A chromatography guard column lies across the top of an analyser and must come out by hand, without tools. This clip holds it by its plain middle, 10.5 mm across and 28 mm long between two 12 mm knurled caps. The column's axis lies 9.5 mm above a flat steel ledge that is 16 mm deep from front to back. In the ledge are two M3 nuts, 13 mm apart along the column and right under its axis, for countersunk M3 × 8 screws. Seen from the front, the point midway between them lies 1.5 mm to the right of the column's middle. Loads are finger force and the pull of thin tubes, with drips of water and methanol. We fit 60 a year.

Springy jaws on a small foot are awkward to mill, and 60 a year don't pay for a mould, so the clip is printed in PA12, which bends without cracking.

The bore is 10.3 mm, so the column spreads the jaws by 0.2 mm and sits without rattle. The jaws are 1.5 mm thick and leave a 9.6 mm mouth. The column has to force that open by 0.9 mm, which gives the snap. Above it the lips flare by 1 mm a side to guide the column in.

At 24 mm long, the clip leaves 4 mm free between the caps: 3.5 mm at the left and 0.5 mm at the right. Its foot covers the ledge's 16 mm and is 2.5 mm thick. The two screws go in from above, through the floor of the bore, before the column. Their heads are sunk to 4.15 mm above the ledge, 0.1 mm below the column.

CAD program (build123d, mm):

```python
"""Column clip."""

from build123d import *

CLEAR = {2.5: 2.9, 3: 3.4, 4: 4.5}  # clearance holes
EDGE = 0.3
HEIGHT = 220
LIP = 16
TIE_Y = -8
COLUMN_AT = (24, TIE_Y, 229.5)
COLUMN_D = 10.5
CLIP_L = 24
CLIP_WALL = 1.5
CLIP_GAP = 9.6
CLIP_BASE = 2.5
CLIP_SCREW_X = 6.5
CLIP_BORE, CLIP_LIP, CLIP_FLARE = 10.3, (2.5, 6.5), 1  # the column spreads the jaws by 0.2; their lips flare between these heights above its axis
CLIP_AXIS = COLUMN_AT[2] - HEIGHT
CLIP_SEAT = CLIP_AXIS - COLUMN_D / 2 - 0.1  # the screws' heads lie just under the column

with BuildPart() as part:
    with BuildSketch(Plane.YZ):
        Rectangle(LIP, CLIP_BASE, align=(Align.CENTER, Align.MIN))
        Rectangle(COLUMN_D - 2, CLIP_AXIS, align=(Align.CENTER, Align.MIN))
        with Locations((0, CLIP_AXIS)):
            Circle(CLIP_BORE / 2 + CLIP_WALL)
            for half, mode in ((CLIP_GAP / 2 + CLIP_WALL - EDGE, Mode.ADD), (CLIP_GAP / 2, Mode.SUBTRACT)):  # lips
                Polygon((-half, CLIP_LIP[0]), (half, CLIP_LIP[0]), (half + CLIP_FLARE, CLIP_LIP[1]), (-half - CLIP_FLARE, CLIP_LIP[1]), align=None, mode=mode)
            Rectangle(CLIP_GAP, COLUMN_D, align=(Align.CENTER, Align.MIN), mode=Mode.SUBTRACT)
        with Locations((0, CLIP_AXIS - (COLUMN_D - CLIP_BORE) / 2)):
            Circle(CLIP_BORE / 2, mode=Mode.SUBTRACT)
    extrude(amount=CLIP_L / 2, both=True)
    for k in (-1, 1):  # for ISO 10642 M3
        with Locations((k * CLIP_SCREW_X, 0, CLIP_SEAT)):
            CounterSinkHole(CLEAR[3] / 2, 3.36, counter_sink_angle=90)

result = part.part
```
